- Seals the filling mouth of a water tank against a flat hinged lid, so that water doesn't slop out while the robot drives.
- Sits on a coated steel plate with a round mouth of 78 mm. A cover round it leaves a 118 mm opening on the same centre.
- With the lid shut, 6 mm remain between plate and lid.
- The lid is held down by two 50 N magnets, which must also squeeze a second seal more than twice as long. The push has to stay low.
- Clean water, some detergent, opened by hand every day.
- 1,000 a year.

Low closing force matters more than strength here, so the seal is a narrow ring of soft closed-cell foam, which doesn't soak up water. A flat ring needs no mould: it is die cut from sheet and bonded to the plate.

The inside diameter is 80 mm, which keeps the foam 1 mm back from the mouth's edge. The ring is only 7 mm wide, 94 mm outside. That gives 1,900 mm² to squeeze, and leaves 12 mm to the cover for the foam to spread.

At 9 mm thick it is pressed to 6 mm, a third of its height. This takes up small errors in lid and plate.

The part in FreeCAD (millimetres):

```python
"""Filler seal. It stands on the plate at z = 0; the filling mouth's centre is x = 0, y = -85."""

import FreeCAD as App
import Part
from FreeCAD import Vector

NECK_RIM = 16  # the plate's mouths lie NECK_RIM inside the necks
FILLER_Y = -85
FILLER_D = 110
SEAL_T, SEAL_W = 9, 7  # under the lid


def mouth(inset):
    """The filler neck's outline, drawn in by the inset, as a cylinder of the seal's thickness."""
    return Part.makeCylinder(FILLER_D / 2 - inset, SEAL_T, Vector(0, FILLER_Y, 0))


result = mouth(NECK_RIM - 1 - SEAL_W).cut(mouth(NECK_RIM - 1))
Part.show(result)
```
